This is the wheel disc of a rail-running warehouse robot. It carries the tyre and closes the end of the hub.

Distances in mm, outward from the chassis plate:
- Hub: a spigot of 60 diameter ends at 38, with five M5 threads on a 50 circle. The spigot is free from 25 on.
- A bearing of 35 outside diameter lies flush in the hub's end. Its outer ring must be kept in; its inner ring, 23 across, must not be touched.
- The axle's end screw and its 22 washer stand out to 44.
- Tyre: polyurethane, moulded on afterwards, 130 running diameter, 18 wide, centred at 42, at least 7 thick. It must not creep off sideways.
- Wheel load 720 N.
- Nothing may stand out beyond the tyre's face, at 51.
- Wheels are changed singly, without disturbing the hub.
- 8,000 a year.

Everything that matters here is round and concentric, so the rim is turned from 6061, and then drilled and countersunk for its five screws.

A recess of 60 diameter, 5 deep, pilots on the hub's spigot. It carries the 720 N, so the screws only clamp. The face inside it bears on the hub's end and laps 3 mm over the bearing's outer ring. Within a diameter of 29 it is relieved by 7 mm, which clears the inner ring and leaves 1 mm over the axle screw. What remains is a 3 mm cap with an 8 mm hole in the middle.

The tyre's seat is 110 across, for 10 mm of rubber. A bead 115 across and 12 wide runs round it, so side thrust meets a shoulder and not just the bond; over it the rubber is still 7.5 thick. The countersunk heads lie flush, inside the tyre's face.

CAD program (FreeCAD, mm):

```python
"""Rim."""

import FreeCAD as App
import Part
from FreeCAD import Vector
from math import cos, radians, sin

CELL_X = 480
CLEAR = {3: 3.4, 4: 4.5, 5: 5.5, 6: 6.6, 8: 9}  # ISO 273
BULKHEAD_X = 198
EDGE_BREAK = 0.3
WHEEL_W = 18
RIM_D = 110
RIM_SCREW_R = 25
WHEEL_OUT = CELL_X / 2 - BULKHEAD_X
HUB_D = 60
HUB_END = 38
RIM_FACE = 48
BEAD_D, BEAD_W = 115, 12  # a bead on the rim keys the tyre against side thrust


def polar(r, angle, about=(0, 0)):
    return about[0] + r * cos(radians(angle)), about[1] + r * sin(radians(angle))


def turned(*profile):
    """Revolves a half section of (radius, z) corners about z."""
    points = [Vector(r, 0, z) for r, z in profile]
    face = Part.Face(Part.makePolygon(points + points[:1]))
    return face.revolve(Vector(0, 0, 0), Vector(0, 0, 1), 360)


def countersunk(centres, m, mouth, end):
    """Holes for ISO 10642 screws of thread m, with their heads at mouth."""
    r, rim = CLEAR[m] / 2, 1.12 * m
    neck = mouth - (rim - r)
    tools = []
    for x, y in centres:
        shank = Part.makeCylinder(r, neck - end, Vector(x, y, end))
        head = Part.makeCone(r, rim, mouth - neck, Vector(x, y, neck))
        tools.append(shank.fuse(head))
    return tools


RIM_SCREWS = [polar(RIM_SCREW_R, 90 + 72 * k) for k in range(5)]
BEAD = [(d / 2, WHEEL_OUT + s * BEAD_W / 2) for d, s in ((RIM_D, -1), (BEAD_D, -1), (BEAD_D, 1), (RIM_D, 1))]

back, face = WHEEL_OUT - WHEEL_W / 2, WHEEL_OUT + WHEEL_W / 2
rim = turned((4, RIM_FACE), (4, 45), (14.5, 45), (14.5, HUB_END), (HUB_D / 2, HUB_END),
             (HUB_D / 2, back + 0.8), (HUB_D / 2 + 0.8, back), (RIM_D / 2, back),
             *BEAD, (RIM_D / 2, face), (47, face), (42.5, RIM_FACE + 1),
             (34 + EDGE_BREAK, RIM_FACE + 1), (34, RIM_FACE + 1 - EDGE_BREAK), (34, RIM_FACE))
for screw in countersunk(RIM_SCREWS, 5, RIM_FACE, HUB_END):
    rim = rim.cut(screw)

result = rim
Part.show(result)
```
